A robot vacuum cleaner finds its dock with a 38 kHz infrared receiver that looks out through the rear wall; this part closes the opening in front of it and hides it from view. The wall is 2.3 mm thick, with an outside radius of 157.5 mm at 66 mm above the floor, and leans in by 1 degree. The opening runs from 66 to 70.2 mm above the floor and is 49.0 mm wide at the bottom and 48.4 mm at the top. The receiver's dome ends 153.4 mm behind the body's axis. The part sees only wiping and light knocks, and 60,000 a year are needed.

The window must pass infrared, look dark and take a knock, so I mould it in polycarbonate dyed to stop visible light. It follows the wall's curve and lean, set back 0.15 mm so that its edge doesn't catch a cloth. At 1.85 mm thick it stays within the wall and leaves about 2 mm to the receiver's dome.

Its ends lean 4 degrees, like those of the opening. The two halves of the mould can then shut on each other along the ends without scraping. A gap of 0.05 mm at each end lets it drop in, and it is bonded there. The gate sits low on the inner face, 3 mm from one end: the beam crosses nearer the middle, and the stub that the gate leaves has room behind the window. It can't sit on the lower edge, which rests on the edge of the opening, since only 0.05 mm is free above the window and a stub would take more.

CAD program (build123d, mm):

```python
"""Rear window."""

import math
from build123d import *

ADD = Mode.ADD
KEEP = Mode.INTERSECT
FAR = 200                       # beyond every piece
SHUT_OFF = 4                    # lean of the edges from which the halves of a mould shut on each other
LEAN = math.tan(math.radians(SHUT_OFF))
SEAM = 17.2
BODY_R = 158.4
BODY_DRAFT = 1
REAR_WINDOW_X, REAR_WINDOW_Z = 24.5, (66, 70.2)


def body_r(z):
    return BODY_R - (z - SEAM) * math.tan(math.radians(BODY_DRAFT))


def outline(*corners):
    """A polygon; a third number rounds that corner."""
    with BuildSketch() as sketch:
        with BuildLine():
            Polyline(*(c[:2] for c in corners), close=True)
        make_face()
        for x, y, radius in (c for c in corners if len(c) == 3):
            fillet(sketch.vertices().sort_by_distance((x, y, 0))[0], radius)
    return sketch.sketch


def prisms(sketches, start, end, draft=0, plane=Plane.XY):
    """The sketches, at their size on level start, carried to level end with walls that lean in by draft."""
    solids = []
    for face in (f for s in (sketches if isinstance(sketches, list) else [sketches]) for f in s.faces()):
        solid = Solid.extrude(Pos(0, 0, start) * face, (0, 0, end - start))
        if draft:
            walls = [f for f in solid.faces() if abs(f.normal_at().Z) < 0.01]
            solid = solid.draft(walls, Plane((0, 0, start), z_dir=(0, 0, end - start)), draft)
        solids.append(plane.location * solid)
    return solids


def spun(section):
    """A section in radius and height, turned about z."""
    return Solid.revolve((Plane.XZ * section).face(), 360, Axis.Z)


def turned(*corners, mode=ADD):
    add(spun(outline(*corners)), mode=mode)


def pane(half, low, high):
    """A window's outline; its ends lean"""
    head = half - (high - low) * LEAN
    return outline((-half, low), (half, low), (head, high), (-head, high))


def rear_window_span(less=0):
    return prisms(pane(REAR_WINDOW_X - less, *REAR_WINDOW_Z), 120, FAR, plane=Plane.XZ)[0]


low, high = REAR_WINDOW_Z[0], REAR_WINDOW_Z[1] - 0.05
with BuildPart() as window:
    turned((body_r(low) - 2, low), (body_r(low) - 0.15, low), (body_r(high) - 0.15, high), (body_r(high) - 2, high))
    add(rear_window_span(0.05), mode=KEEP)

result = window.part
```
